Each side of the robot has a module with two opposed leg hubs, carried only by silicone crosses. Design its frame, one pattern for both sides; ten a year.

Datum: midway between hubs, x along, y toward the hinge, z outward.
- **Hubs:** x = ±34. Their crosses lie at z = 4 to 18. On the diagonals, 17 mm out, begin shanks 3 mm wide and 4.5 mm long, then 4.7 mm heads tapering over 2 mm. They enter from outside and must stay in.
- **Levers:** 6 mm wide, z = 21 to 24, with the coils' seats at y = ±30. They must stop at 19.5° each way against 300 N·mm.
- **Coils:** 7.3 mm across, joining the lever tips at z = 16. Their middles need guiding.
- **Hinges:** faces at z = 3, with 2.2 mm screws at x = ±34 and ±42, y = 23.5. A tilting lug takes one at x = 50 or −50, depending on the side.

It works in sea water.

One pattern for both sides means a frame that is symmetric end to end. It is 112.4 mm long and, without its lugs and guides, 16 mm deep, with a 42 × 33 mm window for each hub.

Corner blocks hold the crosses' ends in sockets. Each end snaps under a 0.5 mm lip and stands on a 1 mm floor, which a slot drains.

Four lugs on the rails stop the levers, with flanks cut to 19.5° so that they meet flat. Contact is about 20 mm along the lever, so 300 N·mm gives 15 N. That bends a lug with 15 × 3.25 / 5.3 = 9 MPa, which printed resin carries.

Flanges 3 mm thick run along both edges, with 2.5 mm holes every 8 mm from 10 to 50 mm either side of the middle. These match the hinges and the lug at either end, so the frame can also be turned round.

At the middle, channels 8.6 mm wide guide the coils with 0.65 mm clearance a side. The frame prints on its back, sockets upward.

CAD program (CadQuery, mm):

```python
"""Paddle frame. Built about the middle of its two hubs."""

import math
import cadquery as cq

SIDES = -1, 1
ENDS = -1, 1
SWING = 19.5
CLEAR = 2.5
COIL_DROP = 5
ARM_T, ARROW_BARB, ARROW_L, SOCKET_PLAY = 3, 0.85, 2, 0.05
LIP, LIP_T, LIP_LEAD = 0.5, 1, 0.6  # each arrow snaps under a lip round its socket's mouth, and stands on the socket's floor
DRAIN_W = 0.8
PADDLE_DRAIN = 1
LEVER_T = 3
LEVER_W = 6
SPARE_D = 1.2
HUB_X = 34
HUB_DROP = 33
MODULE_HALF, WINDOW_W, WINDOW_H, RAIL_T, MULLION_T = 56, 42, 33, 2.5, 1.2
BACK_W, FACE_W, FLANGE_T, FLANGE_H = 3, 19, 3, 8.5
FLANGE_HOLES, FLANGE_DROP = range(10, 51, 8), 9.5
PADDLE_NECK = 17
PADDLE_SHANK = 4.5
PADDLE_CROSS_T = 14
PADDLE_ARM = 30
LEVER_FACE_W = 24
STOP_L, STOP_TOP = 4, LEVER_FACE_W - 0.5  # lugs on the rails end the paddles' swing


def sin(angle):
    return math.sin(math.radians(angle))


def cos(angle):
    return math.cos(math.radians(angle))


def block(x, y, z):
    """A block between two values each of x, y and z."""
    size = [abs(b - a) for a, b in (x, y, z)]
    return cq.Workplane("XY").box(*size, centered=False).translate((min(x), min(y), min(z)))


def arrow(neck, shank, grow=0):
    """The outline of a barbed end along x, whose shank starts at that radius, made larger all round by grow."""
    half = [(neck - 1, ARM_T / 2 + grow), (neck + shank, ARM_T / 2 + grow), (neck + shank, ARM_T / 2 + ARROW_BARB + grow), (neck + shank + ARROW_L + grow, 0.4 + grow / 3)]
    return [(x, -y) for x, y in half] + half[::-1]


def socket(neck, shank, depth, drain):
    """The hollow of a socket under the XY plane, with a lead-in and a lip at its mouth and a drain at its tip."""
    seat, throat, mouth = [arrow(neck, shank, grow) for grow in (SOCKET_PLAY, -LIP, LIP_LEAD - LIP)]
    lip = (
        cq.Workplane("XY")
        .polyline(mouth).close()
        .workplane(offset=-LIP_LEAD)
        .polyline(throat).close()
        .workplane(offset=LIP_LEAD - LIP_T)
        .polyline(throat).close()
        .loft(ruled=True)
    )
    floor = cq.Workplane("XY", origin=(0, 0, -LIP_T)).polyline(seat).close().extrude(-depth)
    slot = (
        cq.Workplane("XY", origin=(0, 0, -LIP_T))
        .center(neck + shank + (ARROW_L + drain) / 2, 0)
        .rect(ARROW_L + drain, DRAIN_W)
        .extrude(-(depth + LIP_T))
    )
    return floor.union(lip).union(slot)


rail, tip = WINDOW_H / 2 + RAIL_T, PADDLE_ARM + 3
hubs, coil_w = [(e * HUB_X, 0) for e in ENDS], LEVER_FACE_W - LEVER_T - COIL_DROP
depth = FACE_W - BACK_W
back = cq.Workplane("XY", origin=(0, 0, BACK_W))

frame = (
    back.rect(2 * HUB_X + WINDOW_W + 2 * MULLION_T, 2 * rail).extrude(depth)
    .cut(back.rect(2 * HUB_X - WINDOW_W - 2 * MULLION_T, WINDOW_H).extrude(depth))
    .cut(back.pushPoints(hubs).rect(WINDOW_W, WINDOW_H).extrude(depth))
)

# corner sockets
corners = (
    cq.Workplane("XY", origin=(0, 0, BACK_W))
    .rarray(28, 28, 2, 2)
    .rect(10, 10)
    .extrude(depth)
    .edges("|Z")
    .fillet(1)
    .cut(
        cq.Workplane("XY", origin=(0, 0, BACK_W))
        .rect(2 * PADDLE_NECK, 2 * PADDLE_NECK)
        .extrude(depth)
        .rotate((0, 0, 0), (0, 0, 1), 45)
    )
)
for x, y in hubs:
    frame = frame.union(corners.translate((x, y, 0)))

hollow = socket(PADDLE_NECK, PADDLE_SHANK, PADDLE_CROSS_T, PADDLE_DRAIN)
for x, y in hubs:
    for angle in range(45, 360, 90):
        frame = frame.cut(hollow.rotate((0, 0, 0), (0, 0, 1), angle).translate((x, y, FACE_W)))

for e in ENDS:
    frame = frame.union(block((-MODULE_HALF, MODULE_HALF), (e * rail, e * (rail + FLANGE_H)), (BACK_W, BACK_W + FLANGE_T)))
    frame = frame.cut(
        cq.Workplane("XY", origin=(0, 0, BACK_W))
        .pushPoints([(s * x, e * (HUB_DROP - FLANGE_DROP)) for s in SIDES for x in FLANGE_HOLES])
        .circle(CLEAR / 2)
        .extrude(FLANGE_T)
    )
    # guide for the coil's middle
    frame = frame.union(block((-6, 6), (e * (rail - RAIL_T), e * tip), (coil_w - 6, coil_w + 6)))
    frame = frame.cut(block((-6, 6), (e * (PADDLE_ARM - 6), e * tip), (coil_w - 4.3, coil_w + 4.3)))
    frame = frame.cut(
        cq.Workplane("XY", origin=(0, 0, coil_w + 6))
        .pushPoints([(s * 1.5, e * y) for s in SIDES for y in (tip - 2, tip - 5, tip - 8)])
        .circle(SPARE_D / 2)
        .extrude(-2)
    )
    # each lever's flank lands on a lug at either end of its swing
    flank = [(HUB_X - (v * sin(SWING) + LEVER_W / 2) / cos(SWING), v) for v in (rail - RAIL_T, rail)]
    lug = [*flank, (flank[0][0] - STOP_L, rail), (flank[0][0] - STOP_L, rail - RAIL_T)]
    for s in SIDES:
        frame = frame.union(
            cq.Workplane("XY", origin=(0, 0, FACE_W))
            .polyline([(s * u, e * v) for u, v in lug])
            .close()
            .extrude(STOP_TOP - FACE_W)
        )

result = frame
```
